- Carries the rear of the hot vacuum chamber in a benchtop drying oven. The chamber's front is screwed fast to the cabinet.
- Datum: top of the cabinet floor, under the chamber's axis, in the plane of the rear face of a mica pad on the chamber's flat end.
- Chamber: two M5 studs point rearward, 40 mm apart and 123.3 mm up. The pad, 70 x 24 mm, is centred on them.
- Floor: two 5.5 mm holes for M5 screws, 40 mm apart, 18 mm behind the datum.
- Studs and holes may lie 1 mm out of place.
- Load: at most 200 N down, from the chamber and full trays.
- The chamber's end reaches 200 °C and moves 0.8 mm rearward as it warms. Little force or heat should reach the floor.
- Room: a slot in the lagging, 74 mm wide, closed 15 mm above the studs.
- 200 a year.

The part must be stiff downward but give way rearward. An upright strip of thin sheet does both, so this is an L of 1.2 mm 304, laser-cut and folded once.

The upright is 70 mm wide and bends over the 109 mm between fold and pad. Moving its top 0.8 mm stresses it to 3 x 193,000 x 1.2 x 0.8 / 109² = 47 MPa and takes only about 14 N. That force grows with the cube of the thickness, so 3 mm sheet would push with about 225 N. Downward, 200 N on 84 mm² is 2.4 MPa.

Stainless conducts poorly: 0.015 W/mmK x 84 mm² x 170 K / 109 mm passes about 2 W to the floor. It also needs no paint beside the hot end.

All four holes are 7 mm, which gives the M5 threads 1 mm each way. The upright ends 12 mm above the studs, 3 mm below the end of the lagging's slot. The foot is 36 mm long, with its holes midway.

The part in build123d (millimetres):

```python
"""Cradle."""

from math import cos, radians, sin
from build123d import *

HEIGHT = 425
SHEET = 1.2
CRADLE_W, CRADLE_FOOT, CRADLE_PITCH, CRADLE_Z = 70, 36, 40, -88


def rod(d, z0, z1, mode=Mode.ADD):
    with Locations((0, 0, (z0 + z1) / 2)):
        Cylinder(d / 2, abs(z1 - z0), mode=mode)


def bore(d, z0, z1):
    rod(d, z0, z1, Mode.SUBTRACT)


def slab(w, h, z0, z1, mode=Mode.ADD):
    with Locations((0, 0, (z0 + z1) / 2)):
        Box(w, h, abs(z1 - z0), mode=mode)


def lip(length, height, t, angle=90):
    """A flange bent up at a radius of t from a floor that ends at x = 0."""
    with BuildPart() as bent:
        with BuildSketch(Plane.YZ):
            Rectangle(length, t, align=(Align.CENTER, Align.MIN))
        revolve(axis=Axis((0, 0, 2 * t), (0, -1, 0)), revolution_arc=angle)
        leg = (height - 2 * t + t * cos(radians(angle))) / sin(radians(angle))
        with Locations(Pos(0, 0, 2 * t) * Rot(0, -angle, 0) * Pos(leg / 2, 0, -1.5 * t)):
            Box(leg, length, t)
    return bent.part


stud_z = HEIGHT / 2 - SHEET + CRADLE_Z
with BuildPart() as cradle:
    add(Pos(-2 * SHEET, 0) * lip(CRADLE_W, stud_z + 12, SHEET))
    with Locations((-CRADLE_FOOT / 2 - SHEET, 0)):
        slab(CRADLE_FOOT - 2 * SHEET, CRADLE_W, 0, SHEET)
    with Locations(Pos(-CRADLE_FOOT / 2, 0), Location((0, 0, stud_z), (0, -90, 0))), GridLocations(0, CRADLE_PITCH, 1, 2):
        bore(7, 0, SHEET)

result = cradle.part
```
